- One sheet of a motor's stator stack, which is 190 mm long and has 380 sheets. 152,000 sheets a year.
- Inside it turns a six-pole rotor, Ø108.4, which needs 0.8 mm of air all round. Its field is 0.8 T over 50° of each 60° pole and alternates at 150 Hz, 225 Hz at top speed.
- Winding: 36 coil sides, 10° apart, wound in place. Each has 36 wires of 1.25 mm inside a 0.5 mm liner.
- Around it: an aluminium housing bored to 170.00 mm, fitted hot, which must still grip the stack at 120 °C.
- A 3 mm clocking wire lies at 270° with its centre 85 mm from the axis.

The field alternates at up to 225 Hz, so the iron is thin electrical sheet, M400-50A of 0.5 mm. At 152,000 a year a stamping die pays.

The outside is 170.25, which gives 0.25 mm of grip cold and 0.06 at 120 °C, as aluminium outgrows steel by 0.0019 mm per kelvin at this diameter. The bore is 110, for the 0.8 mm gap.

The slots widen outward so that the teeth keep one width, 4.6 mm. Each tooth gathers the field of 9.6 mm of bore: 0.8 x 9.6 / 4.6 = 1.7 T. The yoke behind the slots is 11.5 mm and carries half a pole: 0.8 x 48 / 2 / 11.5 = 1.7 T, so neither is the bottleneck. The slot floor is round, with a radius of 3.8. A 2.5 mm mouth lets the wires in. One round notch seats the clocking wire and lines the sheets up.

The part in CadQuery (millimetres):

```python
"""Stator lamination."""

import math
import cadquery as cq

STATOR_SHRINK = 0.25
LAMINATION_T = 0.5
STATOR_D, STATOR_BORE = 170, 110
SLOTS = 36
SLOT_STEP = 360 / SLOTS
SLOT_TOP, SLOT_CENTRE, SLOT_R, SLOT_MOUTH = 56.2, 69.8, 3.8, 2.5
MARK_R = 1.55
MARK_ANGLE = 270


def polar(r, angle):
    return r * math.cos(math.radians(angle)), r * math.sin(math.radians(angle))


def slope(length, angle):
    return length * math.tan(math.radians(angle))


SLOT_LEAN = SLOT_STEP / 2  # the teeth have parallel flanks


def flank(at):
    """Half the slot's width at this distance from the axis."""
    return SLOT_R / math.cos(math.radians(SLOT_LEAN)) - slope(SLOT_CENTRE - at, SLOT_LEAN)


def slot_punch():
    """A round-bottomed slot on the +x axis."""
    dx, dy = polar(SLOT_R, 90 + SLOT_LEAN)
    mouth = cq.Workplane("XY").center(SLOT_TOP, 0).rect(5, SLOT_MOUTH).extrude(LAMINATION_T)
    return (
        cq.Workplane("XY")
        .moveTo(SLOT_CENTRE + dx, dy)
        .lineTo(SLOT_TOP, flank(SLOT_TOP))
        .lineTo(SLOT_TOP, -flank(SLOT_TOP))
        .lineTo(SLOT_CENTRE + dx, -dy)
        .threePointArc((SLOT_CENTRE + SLOT_R, 0), (SLOT_CENTRE + dx, dy))
        .close()
        .extrude(LAMINATION_T)
        .union(mouth)
    )


punch = slot_punch().val()
slots = cq.Workplane("XY").polarArray(0, 0, 360, SLOTS).eachpoint(lambda loc: punch.moved(loc))

lamination = (
    cq.Workplane("XY")
    .circle((STATOR_D + STATOR_SHRINK) / 2)
    .circle(STATOR_BORE / 2)
    .extrude(LAMINATION_T)
    .cut(slots)
)

# stacking mark, and seat of the key
mark = (
    cq.Workplane("XY")
    .moveTo(*polar(STATOR_D / 2, MARK_ANGLE))
    .circle(MARK_R)
    .extrude(LAMINATION_T)
)

result = lamination.cut(mark)
```
